- Bed of a small linear stage: it carries a guide rail and two uprights, and bolts to a flat host plate. 2,000 a year, used dry and indoors.
- Datum: motor end, centreline, top face.
- Rail: 15 mm wide, 10 mm high, 124 mm long, flush with both ends. Three M4 threads from below, on the centreline at 22, 62 and 102 mm.
- Uprights: 35 mm wide, on the top face, with M4 threads from below 13 mm either side of centre, at 7 and 119 mm. Usable thread is 8.2 mm at the motor end and 6.1 mm at the other.
- Host: six M3 tapped holes, 13 mm either side of centre at 22, 62 and 102 mm, screwed from above. Nothing may stand below the underside.
- Load: 375 N along the travel, either way, 27 mm above the top face at the motor upright, whose foot is 14 mm deep, less a 0.3 mm chamfer at each edge.

Everything bolts to two parallel faces, so the base is a plain bar, 124 × 35 × 8 mm. It is milled from 6061-T6 in two set-ups and anodised.

The seven M4 heads must vanish into the underside. Counterbores 5 mm deep hold the 4 mm heads with 1 mm to spare and leave 3 mm of metal above them. M4 × 10 screws then reach 7 mm into the rail and the motor upright; M4 × 8 reach 5 mm into the other.

The thrust tilts the motor upright with 375 × 27 = 10.1 N m. Over a lever of 6.7 mm that pulls each of its two screws with about 760 N. Around a 7 mm head the 3 mm floor shears at 760 / (π × 7 × 3) = 12 MPa, so 8 mm is thick enough.

The outer M4 counterbores leave 0.75 mm to the sides. The M3 host screws sit in 6 mm counterbores, 3.5 mm deep. All outer edges have 0.3 mm chamfers.

The model, in CadQuery:

```python
"""Base. The origin is at the motor end, on the centreline of the underside; the top face, the brief's datum, is at z = 8."""

import cadquery as cq

CLEAR = {2: 2.4, 2.5: 2.9, 3: 3.4, 4: 4.5}
COUNTERBORE = {3: 6, 4: 7.5}
EDGE = 0.3
BASE_L, WIDTH, BASE_T = 124, 35, 8
HOLE_ROWS, HOLE_PITCH = 26, 40
MOUNT_SINK = 3.5
BASE_SINK = 5
BRACKET_T = 14
PLATE_T = 10
BASE_STATIONS = [BASE_L / 2 + k * HOLE_PITCH for k in (-1, 0, 1)]
BRACKET_FOOT_Y, PLATE_FOOT_Y = BRACKET_T / 2, BASE_L - PLATE_T / 2
ROWS = (-HOLE_ROWS / 2, HOLE_ROWS / 2)
MOUNT_POINTS = [(x, y) for y in BASE_STATIONS for x in ROWS]
RAIL_POINTS = [(0, y) for y in BASE_STATIONS]
FOOT_POINTS = [(x, y) for y in (BRACKET_FOOT_Y, PLATE_FOOT_Y) for x in ROWS]

top = cq.Workplane("XY", origin=(0, 0, BASE_T))
underside = cq.Workplane(cq.Plane(origin=(0, 0, 0), xDir=(-1, 0, 0), normal=(0, 0, -1)))

base = (
    cq.Workplane("XY")
    .box(WIDTH, BASE_L, BASE_T, centered=(True, False, False))
    .edges()
    .chamfer(EDGE)
    .copyWorkplane(top)
    .pushPoints(MOUNT_POINTS)
    .cboreHole(CLEAR[3], COUNTERBORE[3], MOUNT_SINK)
    .copyWorkplane(underside)
    .pushPoints(RAIL_POINTS + FOOT_POINTS)
    .cboreHole(CLEAR[4], COUNTERBORE[4], BASE_SINK)
)

result = base
```
